This cover closes the gearbox of a hosed-down outdoor servo, holds it to a bracket by grommets made for 4.5 mm holes in a 3 mm ear, on 48.6 x 9.8 mm, and takes up to 360 N from the output bearing; 200,000 are needed a year. From the case's middle and the shell's top face, level with the ears' underside, it seats that 6 x 10 x 2.5 bearing at X -10.15, 9.55 mm up, a 6 x 1 O-ring above it on the 5.99 mm shaft, and 4 mm bushes, 1.8 long, at X 0.9 and 10.15, also 9.55 up. It lands on a 40 x 20 shell, presses a 0.7 mm gasket cord into the 0.53 mm deep groove between the shell's lip and the deck, is centred on a 37.5 x 17.5 deck rim 1.35 high, takes four 1.7 mm screws at ±17.3, ±7.3 with tips 5.75 up, clears gears of 17.2, 15.3 and 15.5 mm on those three axes, carries a 10.2 x 15.6 label, 0.1 thick, at X 7 on its roof, and stays under horns that turn 15.7 up.

Seats, ribs and screw posts in one piece at this volume call for moulding, and PA6-GF30 is stiff enough to carry a bearing. The mould parts at the rim, and one core forms the bearing seat and both bush seats, so their distances do not depend on how two mould halves meet. Walls draft 0.6°.

The bearing seat is 9.97 mm, a light press. Above it a 7.75 mm bore leaves 0.88 mm for the 1 mm O-ring, a squeeze of 12%. The bush bosses are tied to the walls by 0.9 mm ribs, because the pins push them sideways.

Eight small ribs inside the rim are 0.02 mm tight on the deck and centre the cover without play. They run straight up from the rim's face for 8 mm, until the drafted wall swallows them. Ribs that ended just above the deck's rim, 2.35 mm up, would stand 0.06 mm proud of the wall above them; the core would catch on them as it draws and could shave off more than their 0.02 mm grip. The screws form their threads in 1.4 mm pilot holes. The ears are 3 mm thick, as the grommets ask, and each has a 1.6 mm wide rib that rises to 2 mm towards the body, where bending is greatest.

The model, in CadQuery:

```python
"""Top cover. The origin is the middle of the case's base, 27.65 below the shell's top face (SEAT_Z); X runs from the output to the motor, Z up the output shaft."""

import math
import cadquery as cq

LENGTH, WIDTH, CORNER_R = 40, 20, 1.5
RIM = 1.2  # rim of the shell and wall of the top cover
DRAFT = 0.6
LEAD_IN = 0.3
SEAT_Z = 27.65
SCREW_X = 17.3
SCREW_Y = 7.3
REBATE_L, REBATE_W, REBATE_R = LENGTH - 2 * RIM, WIDTH - 2 * RIM, 1.1
SPIGOT_PLAY = 0.05  # a side
SPIGOT_L, SPIGOT_W = REBATE_L - 2 * SPIGOT_PLAY, REBATE_W - 2 * SPIGOT_PLAY
SCREWS = [(sx * SCREW_X, sy * SCREW_Y) for sx in (-1, 1) for sy in (-1, 1)]
EAR_PITCH_X, EAR_PITCH_Y = 48.6, 9.8  # standard-size servo mount; the servo, with the rubber sleeve on its lead, tilts into an opening of 41 x 20.5
OUTPUT_X = EAR_PITCH_X / 2 - 34.45
CENTRE_X = OUTPUT_X + 11.05
MOTOR_X = CENTRE_X + 9.25
SHOULDER_Z, SHOULDER_END_Z, SLOPE_X, EDGE_R = 38.9, 37.1, 1.3, 0.4
ROOF_Z, ROOF_W, ROOF_END_X, ROOF_SLANT, ROOF_DRAFT = 40.45, 17.6, 13.7, 26, 3
BOSS_D, BOSS_TOP_D, BOSS_RIM_Z, BOSS_Z = 13, 10.2, 41.1, 41.9
COLLAR_D, COLLAR_BORE, BOSS_GROOVE_D, BOSS_GROOVE_Z, NOTCH_W = 8.2, 6.3, 9.6, 41.5, 0.9  # a groove with four drains rings the collar round the shaft
EAR_SPAN, EAR_W, EAR_T, EAR_R, EAR_HOLE, EAR_SLOT = 54.44, 18.6, 3, 2.5, 4.5, 2.2
RIB_W, RIB_H, RIB_TOE_H, RIB_FLAT_X, RIB_TOE_X = 1.6, 2, 0.5, 21.3, 26.1
LABEL_X, LABEL_L, LABEL_W, LABEL_T, LABEL_R, LABEL_MARGIN = 7, 10.2, 15.6, 0.1, 0.5, 0.15
ROOF_T, INNER_RIB_W = 1.4, 0.9
POST_R, PILOT_D, PILOT_Z = 1.9, 1.4, 35  # screw posts
GEAR_ROOM_R, SEAT_RING_D, BUSH_BOSS_D = 8.82, 12.6, 6.2
RACE_RELIEF_D, RACE_RELIEF = 8.8, 0.15
SEAL_BORE, SEAL_ROOM_H = 7.75, 1.2  # holds the greased O-ring still, 12% squeezed, on the ground journal
CRUSH_RIB_R, CRUSH = 0.4, 0.02  # eight ribs centre the cover on the deck without play
CRUSH_RIB_X, CRUSH_RIB_Y = 14, 4
DECK_RIM_Z = 29
END_PLAY = 0.1  # under each stack of gears; 0.15 more lies above it
BUSH_BORE = 2
BUSH_D = 4
BUSH_H = 1.8
PLASTIC_PRESS = 0.03
UPPER_BUSH_Z = 37.2
TIP_Z = 46.2
UPPER_BEARING_OUTSIDE, UPPER_BEARING_WIDTH = 10, 2.5
UPPER_BEARING_Z = 37.2


def level(z, x=0):
    return cq.Workplane("XY", origin=(x, 0, z))


def turned(*points):
    """A round piece about Z from (diameter, z) corners."""
    half = cq.Workplane("XZ").polyline([(d / 2, z) for d, z in points]).close()
    return half.revolve(360, (0, 0, 0), (0, 1, 0))


def side_view(*points):
    return cq.Workplane("XZ").polyline(points).close()


def rounded_rectangle(length, width, radius):
    return cq.Sketch().rect(length, width).vertices().fillet(radius)


def corner_blocks(radius):
    """Four blocks that reach from the screws out past the case's corners, rounded about the screws."""
    size = 4 * radius
    return (
        cq.Sketch()
        .rarray(2 * (SCREW_X - radius) + size, 2 * (SCREW_Y - radius) + size, 2, 2)
        .rect(size, size)
        .reset()
        .vertices()
        .fillet(radius)
    )


def shoulder_profile(drop):
    """All that lies above the top cover's shoulder, lowered by drop."""
    reach = LENGTH / 2 + 1
    fall = (SHOULDER_Z - SHOULDER_END_Z) * (reach - SLOPE_X) / (LENGTH / 2 - SLOPE_X)
    return side_view((-reach, SHOULDER_Z - drop), (SLOPE_X, SHOULDER_Z - drop), (reach, SHOULDER_Z - fall - drop), (reach, TIP_Z), (-reach, TIP_Z))


def roof_plan(z, inset):
    r, end_x = ROOF_W / 2 - inset, LENGTH / 2 - 2
    return (
        level(z)
        .moveTo(OUTPUT_X, r)
        .threePointArc((OUTPUT_X - r, 0), (OUTPUT_X, -r))
        .lineTo(end_x, -r)
        .lineTo(end_x, r)
        .close()
    )


def roof_end(inset):
    """All that lies beyond the slanted end of the gear roof."""
    x, run = ROOF_END_X - inset, math.tan(math.radians(ROOF_SLANT))
    return side_view((x - run, ROOF_Z + 1), (x + 7 * run, ROOF_Z - 7), (LENGTH, ROOF_Z - 7), (LENGTH, ROOF_Z + 1))


def gear_room():
    """The hollow of the top cover, between its screw posts, bosses and ribs."""
    vault = (
        roof_plan(SHOULDER_END_Z - 2, ROOF_T)
        .extrude(ROOF_Z - ROOF_T - SHOULDER_END_Z + 2, taper=DRAFT)
        .cut(roof_end(ROOF_T + 0.3).extrude(WIDTH, both=True))
    )
    room = (
        level(DECK_RIM_Z)
        .rect(REBATE_L, REBATE_W)
        .extrude(SHOULDER_Z - DECK_RIM_Z, taper=DRAFT)
        .cut(level(SHOULDER_Z).placeSketch(corner_blocks(POST_R)).extrude(DECK_RIM_Z - SHOULDER_Z, taper=DRAFT))
        .union(level(SEAT_Z, OUTPUT_X).circle(GEAR_ROOM_R).extrude(SHOULDER_Z - SEAT_Z, taper=DRAFT))
        .cut(shoulder_profile(ROOF_T).extrude(WIDTH, both=True))
        .union(vault)
        .union(level(SEAT_Z).placeSketch(rounded_rectangle(REBATE_L, REBATE_W, REBATE_R)).extrude(DECK_RIM_Z - SEAT_Z))
    )
    for pitch in ((2 * CRUSH_RIB_X, SPIGOT_W + 2 * (CRUSH_RIB_R - CRUSH)), (SPIGOT_L + 2 * (CRUSH_RIB_R - CRUSH), 2 * CRUSH_RIB_Y)):
        # the crush ribs run up into the drafted wall, so that the core draws free
        room = room.cut(level(SEAT_Z).rarray(*pitch, 2, 2).circle(CRUSH_RIB_R).extrude(SHOULDER_Z - SEAT_Z))
    bosses = (
        cq.Sketch()
        .rect(LENGTH, INNER_RIB_W)
        .push([(OUTPUT_X, 0), (CENTRE_X, 0), (MOTOR_X, 0)])
        .rect(INNER_RIB_W, WIDTH)
        .reset()
        .push([(OUTPUT_X, 0)])
        .circle(SEAT_RING_D / 2)
        .reset()
        .push([(CENTRE_X, 0), (MOTOR_X, 0)])
        .circle(BUSH_BOSS_D / 2)
        .reset()
        .clean()
    )
    return room.cut(level(UPPER_BUSH_Z).placeSketch(bosses).extrude(ROOF_Z - UPPER_BUSH_Z))


def blind_seat(d, mouth, floor):
    """A round seat with a lead-in at its mouth."""
    return turned((0, mouth), (d + LEAD_IN, mouth), (d, mouth + LEAD_IN), (d, floor), (0, floor))


seat_d, seat_top = UPPER_BEARING_OUTSIDE - PLASTIC_PRESS, UPPER_BEARING_Z + UPPER_BEARING_WIDTH
relief_z, seal_top, ear_z = seat_top + RACE_RELIEF, seat_top + SEAL_ROOM_H, SEAT_Z + EAR_T
roof = (
    roof_plan(SHOULDER_END_Z - 0.5, -0.1)
    .extrude(ROOF_Z - SHOULDER_END_Z + 0.5, taper=ROOF_DRAFT)
    .cut(roof_end(0).extrude(WIDTH, both=True))
    .edges()
    .filter(lambda e: e.Center().z > SHOULDER_END_Z)
    .fillet(LEAD_IN)
)

# Body with its falling shoulder, gear roof and output boss
cover = (
    level(SEAT_Z)
    .placeSketch(rounded_rectangle(LENGTH, WIDTH, CORNER_R))
    .extrude(ROOF_Z - SEAT_Z, taper=DRAFT)
    .cut(shoulder_profile(0).extrude(WIDTH, both=True))
    .edges()
    .filter(lambda e: e.Center().z > SHOULDER_END_Z - 1 and abs(e.Center().x - SLOPE_X) > 0.1)
    .fillet(EDGE_R)
    .union(roof)
)
boss = turned((0, ROOF_Z), (BOSS_D, ROOF_Z), (BOSS_D - 0.1, BOSS_RIM_Z), (BOSS_D - 0.6, BOSS_RIM_Z), (BOSS_TOP_D, BOSS_Z), (BOSS_GROOVE_D + 0.1, BOSS_Z),
              (BOSS_GROOVE_D, BOSS_GROOVE_Z), (COLLAR_D, BOSS_GROOVE_Z), (COLLAR_D - 0.6, BOSS_Z), (0, BOSS_Z))
cover = cover.union(boss.translate((OUTPUT_X, 0, 0)))
notch_l = (BOSS_D - BOSS_GROOVE_D) / 2
cover = cover.cut(
    level(BOSS_RIM_Z + 0.1, OUTPUT_X)
    .polarArray(BOSS_GROOVE_D / 2 - 0.1 + notch_l / 2, 0, 360, 4)
    .rect(notch_l, NOTCH_W)
    .extrude(1)
)
label = rounded_rectangle(LABEL_L + 2 * LABEL_MARGIN, LABEL_W + 2 * LABEL_MARGIN, LABEL_R + LABEL_MARGIN)
cover = cover.cut(level(ROOF_Z - LABEL_T, LABEL_X).placeSketch(label).extrude(LABEL_T))

# Ears with slotted holes and ribs
ears = (
    rounded_rectangle(EAR_SPAN, EAR_W, EAR_R)
    .reset()
    .rarray(EAR_PITCH_X, EAR_PITCH_Y, 2, 2)
    .circle(EAR_HOLE / 2, mode="s")
    .reset()
    .rarray(EAR_PITCH_X + EAR_HOLE, EAR_PITCH_Y, 2, 2)
    .rect(EAR_HOLE, EAR_SLOT, mode="s")
    .reset()
    .clean()
)
cover = cover.union(level(SEAT_Z).placeSketch(ears).extrude(EAR_T, taper=DRAFT))
rib = [(RIB_TOE_X, ear_z), (RIB_TOE_X, ear_z + RIB_TOE_H), (RIB_FLAT_X, ear_z + RIB_H)]
cover = cover.union(side_view(*rib, *[(-x, z) for x, z in reversed(rib)]).extrude(RIB_W / 2, both=True))

# Gear room, bearing seat with the seal's room above it, bush seats and pilot holes
cover = cover.cut(gear_room())
bearing_seat = turned((0, UPPER_BUSH_Z), (seat_d + LEAD_IN, UPPER_BUSH_Z), (seat_d, UPPER_BUSH_Z + LEAD_IN), (seat_d, seat_top),
                      (RACE_RELIEF_D, seat_top), (RACE_RELIEF_D, relief_z), (SEAL_BORE + LEAD_IN, relief_z), (SEAL_BORE, relief_z + LEAD_IN),
                      (SEAL_BORE, seal_top - 0.2), (SEAL_BORE - 0.4, seal_top), (COLLAR_BORE, seal_top), (COLLAR_BORE, BOSS_Z), (0, BOSS_Z))
cover = cover.cut(bearing_seat.translate((OUTPUT_X, 0, 0)))
bush_seat = blind_seat(BUSH_D - PLASTIC_PRESS, UPPER_BUSH_Z, UPPER_BUSH_Z + BUSH_H)
for x in (CENTRE_X, MOTOR_X):
    cover = cover.cut(bush_seat.translate((x, 0, 0)))
    cover = cover.cut(level(UPPER_BUSH_Z + BUSH_H, x).circle(BUSH_BORE / 2 + 0.2).extrude(2 * END_PLAY))
pilot = blind_seat(PILOT_D, DECK_RIM_Z, PILOT_Z)
for x, y in SCREWS:
    cover = cover.cut(pilot.translate((x, y, 0)))

result = cover
```
